When its latch lets go in mid-jump, the front of a toy car has to swing up by 108° and become a robot's torso, in roughly 0.1 s. The spring that does this sits on the hinge pin, 1.2 mm in diameter, between two knuckles 5 mm apart. The moving part weighs about 4.7 g, with its centre of mass some 15 mm ahead of the pin. With the car shut, the spring can push up under an edge of the cab's roof, 2.2 mm ahead of the pin's axis and 0.1 mm above it, and under an edge of the fixed roof, 3.1 mm behind and 0.4 mm above. It should still push when the torso is open, and it may stay loaded for months in the shop. Yearly need: 200,000.

The weight to lift is 0.046 N x 15 mm = 0.7 N mm, and the short time asks for several times that. A torsion spring round the pin fits the gap and needs no extra seat.

I choose 0.3 mm spring wire, 2.2 mm mean diameter and ten turns. By E d⁴/(64 D n) that gives about 1.2 N mm per radian. With 45° of preload left when open, the shut spring is turned by 153° and would give about 3.1 N mm, and 0.9 open, if its coil stayed centred on the pin. But both legs press up, so the loose coil settles some 0.35 mm down onto the pin, and the legs give back about 15°. That leaves about 2.8 N mm shut and 0.6 open, so it still pushes.

Even at the full 3.1 N mm the stress is 32 x 3.1/(π x 0.3³) = 1,170 MPa, about half of what such fine wire bears, so it can stay shut for months.

The coil is 4.25 mm long and leaves room between the knuckles. Its inside is 1.9 mm wide when shut, when it is wound tightest, so it never grips the pin. Two plain straight legs of 4.5 mm reach past both roof edges, which keeps coiling to one run.

The model, in CadQuery:

```python
"""Torso spring, drawn loaded, as it sits in the shut car: z runs along the hinge pin, x ahead and y up.

It is coiled with 153° less turn than drawn: 9.7 turns of 2.3 mm mean diameter.
"""

from math import acos, atan2, cos, degrees, dist, radians, sin
import cadquery as cq

WALL = 1.4
ROOF_HINGE = (11.5, 19.9)
ROOF_Z = 21.7
NOTCH_X = (7.8, 8.4)
CAB_ROOF = 21.4
CAB_REAR = 13.7
TORSO_SPRING = dict(wire=0.3, radius=1.1, turns=10, pitch=0.39)


def polar(centre, radius, angle):
    return (centre[0] + radius * cos(radians(angle)), centre[1] + radius * sin(radians(angle)))


def bearing(a, b):
    """The direction from a to b."""
    return degrees(atan2(b[1] - a[1], b[0] - a[0]))


ORIGIN = (0, 0)
CEILING = ROOF_Z - WALL


def wound(spring, start, end, legs):
    """A torsion spring's sizes: its wire meets the coil at the angle start and leaves it at end."""
    return dict(spring, start=start, sweep=(end - start) % 360 + 360 * spring["turns"], legs=legs)


def leg_onto(spring, centre, corner, way):
    """Where a leg leaves the coil to bear on that corner with its outer side."""
    return bearing(centre, corner) + way * degrees(acos((spring["radius"] + spring["wire"] / 2) / dist(centre, corner)))


TORSO_COIL = wound(
    TORSO_SPRING,
    leg_onto(TORSO_SPRING, ROOF_HINGE, (CAB_REAR, CAB_ROOF - WALL), 1),
    leg_onto(TORSO_SPRING, ROOF_HINGE, (NOTCH_X[1], CEILING), -1),
    (4.5, 4.5),
)


def coil_height(coil):
    return coil["pitch"] * coil["sweep"] / 360


def wire_path(coil):
    """The middle line of a torsion spring, wound anticlockwise up from z = 0."""
    radius, pitch, start, sweep = coil["radius"], coil["pitch"], coil["start"], coil["sweep"]
    height = coil_height(coil)
    first = cq.Vector(*polar(ORIGIN, radius, start), 0)
    last = cq.Vector(*polar(ORIGIN, radius, start + sweep), height)
    first_leg = cq.Vector(*polar(ORIGIN, coil["legs"][0], start - 90), 0)
    last_leg = cq.Vector(*polar(ORIGIN, coil["legs"][1], start + sweep + 90), 0)

    steps = 2 * coil["turns"]
    piece = cq.Wire.makeHelix(pitch, height / steps, radius).Edges()[0]
    edges = [cq.Edge.makeLine(first + first_leg, first)]
    for k in range(steps):
        place = cq.Location(cq.Vector(0, 0, k * height / steps), cq.Vector(0, 0, 1), start + k * sweep / steps)
        edges.append(piece.moved(place))
    edges.append(cq.Edge.makeLine(last, last + last_leg))
    return cq.Wire.assembleEdges(edges)


def torsion_spring(coil):
    start = coil["start"]
    foot = cq.Vector(*polar(polar(ORIGIN, coil["radius"], start), coil["legs"][0], start - 90), 0)
    along = cq.Vector(*polar(ORIGIN, 1, start + 90), 0)
    return (
        cq.Workplane(cq.Plane(origin=foot, xDir=cq.Vector(0, 0, 1), normal=along))
        .circle(coil["wire"] / 2)
        .sweep(wire_path(coil), isFrenet=True, transition="transformed", clean=False)
    )


result = torsion_spring(TORSO_COIL)
```
